- Carries the thumb's push from a pipette's ejector button down to a ring that throws off the tip.
- Datum: the rod's lower end at rest, height 0. It stands parallel to the pipette's axis, 13.4 mm behind it, and moves 6 mm down.
- Ring: a socket 4.13 mm wide, whose floor takes the push. Two sprung jaws carry a bead of 3.7 mm bore, 0.6 mm wide, centred at 10 mm. The ring must snap on and pull off by hand.
- Guides: a 4.2 mm hole from 16 to 18 mm; a slot 4.2 mm wide from 62.8 to 66 mm.
- Return spring: 4.5 mm inside, from 66 to 97.5 mm.
- Button: a blind hole, 4.1 mm at its end, from 97.5 to 109.5 mm. The rod is glued into it, which holds it when the ring is pulled off.
- Load: 45 N from the thumb, 20 mm in front of the pipette's axis.
- Low weight wanted. Wiped with 70% ethanol.
- 10,000 a year.

Bending decides this rod, not the push. The thumb acts 20 + 13.4 = 33.4 mm away, so up to 45 × 33.4 = 1,503 N mm arrives where the rod enters the button.

I use hard-drawn 304 tube, 4 mm outside with a 0.7 mm wall. Its 5.16 mm³ section gives 291 MPa, plus 6 MPa of compression, which the drawn steel bears. A solid 3 mm rod would see 567 MPa. A solid 4 mm rod would weigh over 70% more for about a fifth more strength.

The tube is sawn to 109.5 mm, and only its lower end is turned. A groove 3.6 mm across at 10 mm takes the jaws' bead with a little slack, and its sloping flanks let the ring pull off by hand. The wall there is still 0.5 mm. The end is chamfered to 3.4 mm, so it enters the 3.7 mm bead and spreads the jaws.

CAD program (FreeCAD, mm):

```python
"""Ejector rod."""

import FreeCAD as App
import Part
from FreeCAD import Vector

BUTTON_Z = 258.5
ROD_D = 4
ROD_WALL = 0.7
ROD_Z = 157
ROD_GRIP = 8
ROD_CHAMFER = 0.3
CATCH_AT = 10
CATCH_D = 3.6
CATCH_W = 0.6
CATCH_RAMP = 0.45
ROD_L = BUTTON_Z + ROD_GRIP - ROD_Z


def profile(*points):
    """Half a section through a round piece, from (diameter, z)."""
    corners = [Vector(d / 2, 0, z) for d, z in points]
    return Part.Face(Part.makePolygon(corners + corners[:1]))


def catch(d, neck, z):
    """The flanks of the rod's groove or the jaws' bead, as (diameter, z) upward."""
    return [(d, z - CATCH_W / 2 - CATCH_RAMP), (neck, z - CATCH_W / 2), (neck, z + CATCH_W / 2), (d, z + CATCH_W / 2 + CATCH_RAMP)]


bore = ROD_D - 2 * ROD_WALL
section = profile((bore, 0), (ROD_D - 2 * ROD_CHAMFER, 0), (ROD_D, 2 * ROD_CHAMFER), *catch(ROD_D, CATCH_D, CATCH_AT), (ROD_D, ROD_L), (bore, ROD_L))
rod = section.revolve(Vector(0, 0, 0), Vector(0, 0, 1), 360)

result = rod
Part.show(result)
```
